A small oil tank needs a filling opening that takes a screwed vent cap.

- Tank: mild steel tube, 83 mm outside, 3.5 mm wall. Its top has an 18 mm hole in a flat spot 23 mm across, 40 mm above the tank's axis.
- Cap: M12x1.5 stem reaching 15 mm below its washer, head 30 mm across. The head must not touch the tank or the joint.
- Washer: nitrile, 12 x 18 mm; it needs a flat seat.
- The tank is never under pressure, but the joint to it must stay oil-tight for good, also with the tank on its side.
- The cap is loosened and tightened at every use.
- 2,000 a year.

The joint has to be permanent and tight, so the neck is S235 like the tank and is welded all round.

It is turned from round bar. A spigot of 17.8 mm drops into the 18 mm hole and centres the neck for welding. It is 2 mm long, which is what the flat spot leaves of the wall. The 22 mm collar rests on the flat.

The top keeps a 21 mm flat inside its 0.5 mm chamfer, wider than the 18 mm washer. The collar stands 12 mm high, which lifts the cap's overhanging head clear of the weld bead. M12x1.5 runs right through, giving 14 mm of thread for a cap that is turned daily.

CAD program (CadQuery, mm):

```python
"""Filler neck. The origin is the centre of the collar's underside, on the flat spot 40 mm above the tank's axis; +Z points up, out of the tank."""

import cadquery as cq

FILLER_D = 22
FILLER_H = 12
FILLER_SPIGOT = 18
FILLER_M = 12

spigot = FILLER_SPIGOT - 0.2
neck = (
    cq.Workplane("XY")
    .circle(FILLER_D / 2)
    .extrude(FILLER_H)
    .faces(">Z")
    .edges()
    .chamfer(0.5)
    .faces("<Z")
    .workplane()
    .circle(spigot / 2)
    .extrude(2)
    .faces("<Z")
    .workplane()
    .hole(FILLER_M)
)

result = neck
```
